Each side door of a floor robot hangs on two steel rails, one above the other, and is lifted off by hand. Design one hook that serves at both heights on both sides: four per robot, 1,200 a year.

Measure inward from the door's inner face, and up from the rail's top. The door is 3 mm formed plastic; no screw may show outside. Its wall leans inward as it rises, by about 5° at the upper rail and 1° at the lower.

The upper rail is 3 mm thick and runs from 1.6 to 12.5 mm inside the door; the lower is 4 mm thick and runs from 0.8 to 11.7 mm. Their inner edge has a notch 81 mm long and 2 mm deep, which must keep the door from sliding fore and aft. Behind the lower rail a tyre turns, 16 mm from the door. To take the door off there are 11 mm of lift.

The door weighs 4 N; allow a 50 N pull outward on a hook. Splash reaches it.

No screw may show, so the hook is bonded to the door by an upright leg, 80 mm wide and 16 mm high. The leg leans 2.5°, between the two walls' angles. One shape then fits all four places, at the price of a glue line that is up to about 0.7 mm thicker at one edge.

From the leg a flat seat runs inward over the rail, and a tongue turns down behind it. The tongue is 80 mm wide, so it has 0.5 mm at each end of the notch. In a notch 2 mm deep it stands only 0.5 mm deep at rest, so a door pressed hard inward can slip fore and aft: it meets the lower rail only after 0.8 mm, and the upper after 1.6 mm. The rails' designer is therefore asked to move the inner edge of both rails beside the notch 1.5 mm further in, which makes the notch 3.5 mm deep; its floor stays where it is, and so does the hook. The tongue then stands 2 mm deep and keeps at least 0.4 mm, and the lower rail still ends nearly 3 mm from the tyre. It reaches 9.5 mm below the rail's top, which 11 mm of lift clears. At the lower rail its back is under 13 mm from the door, and the tyre keeps over 3 mm.

Stainless 304, 1.5 mm thick, is cut and bent and needs no paint under the glue. A 50 N pull bends the tongue little: even 4 mm below the seat it gives 50 × 4 / (80 × 1.5²/6) = 7 MPa.

The part in CadQuery (millimetres):

```python
"""Door hanger. A hook bonded to the door: its back on x = 0, its seat on z = 0, its tongue inside the rail.
Inward is -x, and the back leans that way as it rises. x = 0 lies 0.2 mm inside the door's inner face at the lower rail, and 1 mm at the upper."""

import math
import cadquery as cq

HANGER_W = 80
HANGER_T = 1.5
HANGER_REACH = 11

t, lean = HANGER_T, 2.5
heel = 2 * t * math.tan(math.radians(90 + lean) / 2)
back = 16
tongue = 8
edge = t - HANGER_REACH


def back_point(r, s):
    """A point (x, z) on the leaning back: r out from the axis of its bend, s up along the leg."""
    a = math.radians(lean)
    return (
        -heel + r * math.cos(a) - s * math.sin(a),
        2 * t + r * math.sin(a) + s * math.cos(a),
    )


result = (
    cq.Workplane("XZ")
    .moveTo(edge, 0)
    .lineTo(-heel, 0)
    # the back
    .tangentArcPoint(back_point(2 * t, 0), relative=False)
    .lineTo(*back_point(2 * t, back))
    .lineTo(*back_point(t, back))
    .lineTo(*back_point(t, 0))
    .tangentArcPoint((-heel, t), relative=False)
    .lineTo(edge, t)
    # the tongue
    .tangentArcPoint((edge - 2 * t, -t), relative=False)
    .lineTo(edge - 2 * t, -t - tongue)
    .lineTo(edge - t, -t - tongue)
    .lineTo(edge - t, -t)
    .tangentArcPoint((edge, 0), relative=False)
    .close()
    .extrude(HANGER_W / 2, both=True)
    # round the free corners of both legs
    .faces("<Z or >Z")
    .edges("<Y or >Y")
    .fillet(3)
)
```
